Job: close the mouth of a motor's stator slot after winding, and keep apart the two coils that share the slot, which belong to different phases of a 310 V drive.

Distances are from the stator's axis, along the slot's centre line.

- Slot mouth 3 mm wide. The tooth tips' backs run from 41.2 mm out, 1.5 mm off the centre line, to 42.5 mm out, 6 mm off. The floor is at 54 mm.
- A 0.25 mm film lines the slot and laps the tips' backs, stopping 0.3 mm short of the mouth on each side.
- The film is 102 mm long, and is to be covered over its full length.
- A lane 3 mm wide is free between the coils, which begin 43 mm out beside the teeth and 44.1 mm out beside the lane.
- It is pushed in from one end, then varnished; up to 155 °C in service.
- Twelve per motor: 120,000 a year.

A tee does both jobs in one moulding. PPS with 40% glass bears 155 °C and is stiff enough to be pushed in over 102 mm.

The head is 8.6 mm wide, so it laps each lip of the film by 2.5 mm and no wire can reach the mouth. Its front follows the slope of the tooth tips with 0.1 mm of play over the film. It is 1.6 mm thick at the mouth and 0.8 mm at its edges.

The web is 1.2 mm thick where it leaves the head, which leaves 0.9 mm to the coil on either side for sliding in. It reaches to 53.65 mm from the axis, 0.1 mm short of the film on the floor. It thins by 0.6 degrees a side, and its ends lean by 1.5 degrees, so that it draws out of the mould.

The part in build123d (millimetres):

```python
"""Slot wedge."""

import math
from build123d import *

OUTER_DRAFT = 1.5
CORE_L = 96
SLOTS, STATOR_BORE, TOOTH_W, TOOTH_NECK, SLOT_BOTTOM, SLOT_MOUTH, TIP_T = 12, 80, 10.5, 42.6, 54, 3, 1.2
SLOT_R = 0.5
LINER_T = 0.25
INSULATOR_T = 3
LINER_L = CORE_L + 2 * INSULATOR_T
COIL_FROM = 43
WEDGE_W, WEDGE_T, WEDGE_PLAY, WEDGE_BACK = 8.6, 1.2, 0.1, COIL_FROM + 0.2
DRAFT = 0.6


def slope(angle):
    return math.tan(math.radians(angle))


def turned(point, angle):
    c, s = math.cos(math.radians(angle)), math.sin(math.radians(angle))
    return (point[0] * c - point[1] * s, point[0] * s + point[1] * c, *point[2:])


def corner_arcs(points):
    """Each corner (x, y) or (x, y, radius) of a closed outline as the points (start,) or (start, middle, end)."""
    corners = []
    for before, here, after in zip([points[-1], *points], points, [*points[1:], points[0]]):
        p = Vector(*here[:2])
        if len(here) < 3 or not here[2]:
            corners.append((p,))
            continue
        a, b = (Vector(*before[:2]) - p).normalized(), (Vector(*after[:2]) - p).normalized()
        half = math.radians(a.get_angle(b)) / 2
        reach = here[2] / math.tan(half)
        corners.append((p + a * reach, p + (a + b).normalized() * (here[2] / math.sin(half) - here[2]), p + b * reach))
    return corners


def outline(points, plane=Plane.XY):
    """A sketch of one closed outline, whose corners may carry a radius."""
    if sum(a[0] * b[1] - a[1] * b[0] for a, b in zip(points, [*points[1:], points[0]])) < 0:
        points = points[::-1]
    corners = corner_arcs(points)
    edges = [Edge.make_three_point_arc(*c) for c in corners if len(c) == 3]
    edges += [Edge.make_line(a[-1], b[0]) for a, b in zip(corners, [*corners[1:], corners[0]]) if (a[-1] - b[0]).length > 1e-6]
    return plane * Face(Wire(edges))


def section(points):
    """An outline in the XZ plane, as (x, z)."""
    return outline(points, Plane.XZ)


def slot_outline():
    """The slot on +x: mouth, back of the tooth's tip, flank and floor."""
    half = 180 / SLOTS
    neck = turned((TOOTH_NECK, -TOOTH_W / 2, SLOT_R), half)
    corner = (SLOT_BOTTOM, neck[1] + (SLOT_BOTTOM - neck[0]) * slope(half), SLOT_R)
    side = [(STATOR_BORE / 2 - 2, SLOT_MOUTH / 2), (STATOR_BORE / 2 + TIP_T, SLOT_MOUTH / 2, 0.3), neck, corner]
    return [*side, *[(p[0], -p[1], *p[2:]) for p in side[::-1]]]


def behind_tip(y, gap=0):
    """The point at y that lies gap behind the back of the tooth's tip."""
    (x0, y0, _), (x1, y1, _) = slot_outline()[1:3]
    lean = (x1 - x0) / (y1 - y0)
    return x0 + (y - y0) * lean + gap * math.hypot(1, lean), y


def wedge_outline():
    """A tee: its head laps both lips of the liner and shuts the slot's mouth, and its web parts the slot's two phases."""
    gap, end = LINER_T + WEDGE_PLAY, SLOT_BOTTOM - LINER_T - WEDGE_PLAY
    half = [behind_tip(SLOT_MOUTH / 2, gap), behind_tip(WEDGE_W / 2, gap), (WEDGE_BACK, WEDGE_W / 2), (WEDGE_BACK, WEDGE_T / 2, WEDGE_T / 2),
            (end, WEDGE_T / 2 - (end - WEDGE_BACK) * slope(DRAFT))]
    return half + [(p[0], -p[1], *p[2:]) for p in half[::-1]]


with BuildPart() as wedge:
    extrude(outline(wedge_outline()), amount=LINER_L)
    for z, way in ((0, 1), (LINER_L, -1)):  # the web's ends are drafted
        end = [(WEDGE_BACK, z), (SLOT_BOTTOM, z), (SLOT_BOTTOM, z + way * (SLOT_BOTTOM - WEDGE_BACK) * slope(OUTER_DRAFT))]
        extrude(section(end), amount=WEDGE_W, both=True, mode=Mode.SUBTRACT)

result = wedge.part
```
